The end of a spring strut's barrel must be closed and joined to a rod end. The barrel is Ø150 outside and 130.5 inside, with eight M5 threads on Ø140 in its end face. The rod end's eye is centred 96 mm beyond that face; its M20 × 1.5 stud reaches 78 mm from the eye's centre and is threaded from 31 mm on, and a lock nut 10 mm high must fit on it too. Inside, a piston comes within 8 mm of the barrel's end. The strut pulls with up to 7.1 kN. Even off its machine, its springs press the piston onto this cover with 3.7 kN. It works in dust, and 200 are needed each year.

The nut takes the stud's thread from 31 to 41 mm, so a nose on the cover should start right behind it, 55 mm out from the barrel. The stud then engages over 37 mm, nearly two diameters, which S235 holds easily.

From the nose the cover flares as a cone down to a 14 mm rim, so it is thickest in the middle, where the pull enters. The cone ends at Ø122 and leaves a flat ring for the screw heads. Eight M5 screws share 7.1 kN at 890 N each, about 63 MPa in the thread.

A spigot centres the cover in the barrel's bore with 0.1 mm of play. It goes in only 6 mm, because the piston comes to 8. The shape is round throughout, so it is turned from bar, tapped in the same chucking, stamped, drilled in a jig and painted.

The eight screws also hold the springs in. Whoever takes them out without a press gets cover and piston thrown at him with 3.7 kN, and a plain rim wouldn't warn him. So "SPRINGS LOADED - OPEN ONLY IN A PRESS" is stamped round the 14 mm edge of the rim, 6 mm high and 0.5 mm deep, which still reads through the paint. The stamping comes before the drilling, because the screw holes leave only 2.25 mm of metal to that edge, and a stamp would dent them.

The springs press just as hard on the cover at the barrel's other end. Its designer is asked to stamp the same words, as high and as deep, round its 18 mm edge.

CAD program (CadQuery, mm):

```python
"""Balancer top cover. z = 0 is the barrel's end face; the nose points toward -z, the spigot toward +z into the barrel."""

import math
import cadquery as cq


def polar(r, angle, about=(0, 0)):
    return (about[0] + r * math.cos(math.radians(angle)), about[1] + r * math.sin(math.radians(angle)))


def ring(pcd, count, start=0, about=(0, 0)):
    return [polar(pcd / 2, start + 360 * k / count, about) for k in range(count)]


LEAD_IN = 0.8  # chamfer of seats, spigots and shaft ends
LOOSE_FIT = 0.1  # comes off the spigots of caps, and of pieces whose seat is milled
CENTRE = [(0, 0)]
CLEAR = {3: 3.4, 4: 4.5, 5: 5.5, 6: 6.6, 8: 9, 10: 11, 12: 13.5, 16: 17.5, 20: 22}
BARREL = 150
BARREL_BORE = 130.5
BARREL_SCREWS = ring(140, 8, 22.5)
COVER_SPIGOT = 6
TOP_COVER_NOSE = 55
TOP_COVER_RIM = 14
WARNING = "SPRINGS LOADED - OPEN ONLY IN A PRESS"  # stamped round the rim before the screw holes are drilled
LETTER_SIZE, LETTER_STEP, STAMP_DEPTH = 8.4, 5.5, 0.5  # font size, for capitals 6 mm high; degrees from letter to letter; depth


def bevelled(profile):
    """A profile (r, z) in which a third number breaks that corner."""
    points = []
    for before, (r, z, *size), after in zip(profile[-1:] + profile[:-1], profile, profile[1:] + profile[:1]):
        for other in (before, after) if size else ():
            share = size[0] / math.dist((r, z), other[:2])
            points.append((r + (other[0] - r) * share, z + (other[1] - z) * share))
        points += [] if size else [(r, z)]
    return points


BARREL_SPIGOT = BARREL_BORE / 2 - LOOSE_FIT / 2
TOP_COVER = [(0, COVER_SPIGOT), (0, -TOP_COVER_NOSE), (22, -TOP_COVER_NOSE, 2), (24, -30), (BARREL_SPIGOT - 4, -TOP_COVER_RIM), (BARREL / 2, -TOP_COVER_RIM, 0.5), (BARREL / 2, 0),
             (BARREL_SPIGOT, 0), (BARREL_SPIGOT, COVER_SPIGOT, LEAD_IN)]

cover = (
    cq.Workplane("XZ")
    .polyline(bevelled(TOP_COVER))
    .close()
    .revolve(360, (0, 0, 0), (0, 1, 0))
    .copyWorkplane(cq.Workplane("XY", origin=(0, 0, COVER_SPIGOT)))
    .pushPoints(CENTRE)
    .hole(20)
    .pushPoints(BARREL_SCREWS)
    .hole(CLEAR[5])
)

for k, letter in enumerate(WARNING):  # it reads with the nose upward
    angle = 180 + ((len(WARNING) - 1) / 2 - k) * LETTER_STEP
    if letter != " ":
        plane = cq.Plane(
            origin=(*polar(BARREL / 2 - STAMP_DEPTH, angle), -TOP_COVER_RIM / 2),
            xDir=(*polar(1, angle - 90), 0),
            normal=(*polar(1, angle), 0),
        )
        stamp = cq.Workplane(plane).text(letter, LETTER_SIZE, 2 * STAMP_DEPTH, combine=False, font="Arial")
        cover = cover.cut(stamp)

result = cover
```
